Design the rotating piece that carries a 120 mm wheel of a small indoor robot and takes its drive from a gearmotor; 20 are made a year. Measured outboard from the bearing housing's foot, two ball bearings of 12 × 21 × 5 lie at 6 to 11 and 37 to 42 mm, the motor's 8 mm shaft (7 across its flat, which is 15 long) ends at 17, the wheel's mid-plane is at 42, and the plastic rim seats at 49 in a round register 29.6 across and 3 deep, with three 4.5 mm holes at 10 mm radius. The motor gives up to 2.5 N·m, the tyre can see 80 N upward and 80 N sideways, and the shaft must carry torque only.

The shaft may only turn the hub, so the hub runs in the two bearings itself and the shaft slides in a D bore with 0.05 mm of play all round. There is no set screw to pull it off centre.

Free-cutting steel turns cleanly and takes the broach. The journal is 12 mm. A 14.5 mm collar bears on the outer bearing's inner ring, and a circlip behind the inner bearing keeps the hub in. The D section is 17 long and holds 14 mm of shaft. Beyond it the bore opens to 9 mm, so the broach can run out.

That leaves a 12/9 mm tube at the outer bearing. The side push bends it with 80 × 60 = 4.8 N·m, and the wheel's load adds 0.2. Over 116 mm³ that is about 43 MPa, which is low for steel.

The 29 mm flange drops into the rim's register and is 5.5 thick for three M4 threads. Blackening protects it.

The model, in build123d:

```python
"""Wheel hub. Its inner end is at z = 0, 3 mm outboard of the housing's foot, and z points outboard."""

import math
from build123d import *

ON = (Align.CENTER, Align.CENTER, Align.MIN)
UNDER = (Align.CENTER, Align.CENTER, Align.MAX)
BEARING_BORE = 12
BEARING_W = 5
HOUSING_L = 42
LEAD_IN = 0.5
BEARINGS_Z = (6, HOUSING_L - BEARING_W)  # from the housing's foot
HUB_START = 3
HUB_COLLAR_D = 14.5
HUB_COLLAR = 1.5
HUB_FLANGE_D = 29
HUB_FLANGE = 5.5
HUB_SCREW_R = 10
HUB_JOURNAL = HOUSING_L - HUB_START
HUB_L = HUB_JOURNAL + HUB_COLLAR + HUB_FLANGE
HUB_DRIVE_L, HUB_PLAY, HUB_RELIEF_D = 17, 0.05, 9  # D bore for the 8 mm D shaft
CIRCLIP_GROOVE_D = 11.5
CIRCLIP_GROOVE_W = 1.1
CIRCLIP_Z = BEARINGS_Z[0] - HUB_START - CIRCLIP_GROOVE_W
SHAFT_D = 8
SHAFT_FLAT = 7


def bolt_circle(radius, first, count=3):
    return [(radius * math.cos(a), radius * math.sin(a)) for a in (math.radians(first + 360 * k / count) for k in range(count))]


HUB_HOLES = bolt_circle(HUB_SCREW_R, 30)


def drive_bore():
    """The section that the gearmotor's shaft slides in."""
    with BuildSketch() as section:
        Circle(SHAFT_D / 2 + HUB_PLAY)
        with Locations((SHAFT_FLAT + HUB_PLAY, 0)):
            Rectangle(SHAFT_D, 2 * SHAFT_D, mode=Mode.SUBTRACT)
    return section.sketch


with BuildPart() as hub:
    Cylinder(BEARING_BORE / 2, HUB_JOURNAL, align=ON)
    with Locations((0, 0, HUB_L)):
        Cylinder(HUB_COLLAR_D / 2, HUB_COLLAR + HUB_FLANGE, align=UNDER)
        Cylinder(HUB_FLANGE_D / 2, HUB_FLANGE, align=UNDER)
    rings = hub.edges().filter_by(GeomType.CIRCLE)
    chamfer(rings.group_by(Axis.Z)[0] + rings.group_by(SortBy.RADIUS)[-1], LEAD_IN)
    with BuildSketch(Plane.XY.offset(CIRCLIP_Z)):
        Circle(BEARING_BORE)
        Circle(CIRCLIP_GROOVE_D / 2, mode=Mode.SUBTRACT)
    extrude(amount=CIRCLIP_GROOVE_W, mode=Mode.SUBTRACT)
    extrude(drive_bore(), HUB_L, mode=Mode.SUBTRACT)
    Cone(HUB_RELIEF_D / 2, 0, HUB_RELIEF_D / 2, align=ON, mode=Mode.SUBTRACT)  # lead-in
    with Locations((0, 0, HUB_DRIVE_L)):  # the broach runs out here
        Cylinder(HUB_RELIEF_D / 2, HUB_L, align=ON, mode=Mode.SUBTRACT)
        Cone(0, HUB_RELIEF_D / 2, 0.3 * HUB_RELIEF_D, align=UNDER, mode=Mode.SUBTRACT)
    with Locations(*[(x, y, HUB_L) for x, y in HUB_HOLES]):  # M4
        Hole(2, HUB_FLANGE)

result = hub.part
```
